Each soft finger of a cup gripper needs a seat that fixes it to a slotted plate and seals its air. Four per gripper, 4,000 a year.

Datum: the plate's face, at the finger's centre. The plate has a slot 22 mm wide, along which the seat slides for setting and must not twist. A 10 mm bolt comes through from below; its thicker neck ends 2.55 mm under the face.

The bolt pulls on a plug inside the finger. The plug's stem is 13 × 21 mm with 4 mm corners, and measures 16.5 mm from its foot to the underside of its head. The finger's root lies at 23 mm height. Below it hangs a silicone neck, 19 × 27 mm outside and 7.5 mm long, whose last 3 mm are a bead under the plug's head. The bead should be squeezed by 0.5 mm, whoever tightens the bolt.

The finger grips with 0.25 N·m and holds 100 kPa. Tea splashes over it.

The squeeze must not depend on the bolt's torque, so the plug lands on metal. Its foot stops on a floor at 2 mm height, which puts its head's underside at 18.5 mm. A ledge at 16 mm then leaves 2.5 mm for the 3 mm bead: 0.5 mm of squeeze, set by the step between two milled depths.

I mill the holder from 6061 bar, 22 × 30 × 25 mm with its tongue. Both depths are cut from the same side, so they stay true to each other. The lower pocket follows the stem with 0.1 mm of play; its 4.1 mm corners let an 8 mm cutter reach the floor. The upper one takes the neck, also with 0.1 mm, and leaves walls of 1.4 mm. Its mouth is chamfered so that it doesn't cut the silicone.

Underneath, a tongue 21.7 mm wide keeps the holder straight in the slot. It is 2 mm high, so it clears the bolt's neck by 0.55 mm. The bolt passes a 10.5 mm hole.

CAD program (build123d, mm):

```python
"""Finger holder."""

from dataclasses import dataclass
from functools import cache
from build123d import *

EDGE = 0.5
SLOT_W = 22
HOLDER_SIZE = (22, 30, 23)
TONGUE_H = 2
HOLDER_FLOOR = 2
STEM_SIZE = (13, 21)
STEM_R = 4
NECK_H = 7.5
NECK_WALL = 3
NECK_PLAY = 0.1
BEAD_SQUEEZE = 0.5
SLOT_PLAY = 0.3
DOWN = (Align.CENTER, Align.CENTER, Align.MAX)
FLIP = Rot(180, 0, 0)


@dataclass
class Holes:
    """Like holes. Each place lies on the face, with its z pointing out of the metal."""
    name: str
    places: list
    d: float
    depth: float
    through: bool = True
    thread: float = 0
    pitch: float = 0
    reamed: bool = False
    full: float = 0  # depth of a blind thread or reamed seat
    sink: float = 0
    counterbore: tuple = None


def drill(*patterns):
    """Cuts holes in the piece that is being built."""
    over = 0.1
    for h in patterns:
        with Locations(*[place * Pos(0, 0, over) for place in h.places]):
            if h.full and not h.through:
                Cylinder((h.d - 0.2 * h.reamed) / 2, h.depth + over, align=DOWN, mode=Mode.SUBTRACT)
            Cylinder((h.thread or h.d) / 2, (h.full or h.depth) + over, align=DOWN, mode=Mode.SUBTRACT)
            if h.sink:
                Cone(h.d / 2 - over, h.sink / 2 + over, (h.sink - h.d) / 2 + 2 * over, align=DOWN, mode=Mode.SUBTRACT)
            if h.counterbore:
                Cylinder(h.counterbore[0] / 2, h.counterbore[1] + over, align=DOWN, mode=Mode.SUBTRACT)


BEAD_SEAT = HOLDER_SIZE[2] - NECK_H + BEAD_SQUEEZE
HOLDER_POCKETS = ((NECK_WALL + NECK_PLAY, BEAD_SEAT), (NECK_PLAY, HOLDER_FLOOR))  # beyond the stem's outline, and floor


def stem_outline(grow=0):
    """The stem of a finger's plug, or, grown, what lies round it."""
    with BuildSketch(mode=Mode.PRIVATE) as outline:
        RectangleRounded(STEM_SIZE[0] + 2 * grow, STEM_SIZE[1] + 2 * grow, STEM_R + grow)
    return outline.sketch


def finger_holder_hole():
    return Holes("hollow bolt", [Pos(0, 0, -TONGUE_H) * FLIP], 10.5, TONGUE_H + HOLDER_FLOOR)


@cache
def make_finger_holder():
    length, width, height = HOLDER_SIZE
    with BuildPart() as holder:
        with BuildSketch():
            RectangleRounded(length, width, 2)
        extrude(amount=height)
        Box(length, SLOT_W - SLOT_PLAY, TONGUE_H, align=DOWN)  # slides in the plate's slot
        for grow, floor in HOLDER_POCKETS:
            extrude(Pos(0, 0, floor) * stem_outline(grow), height, mode=Mode.SUBTRACT)
        chamfer(holder.faces().sort_by(Axis.Z)[-1].inner_wires()[0].edges(), EDGE)
        drill(finger_holder_hole())
    return holder.part


result = make_finger_holder()
```
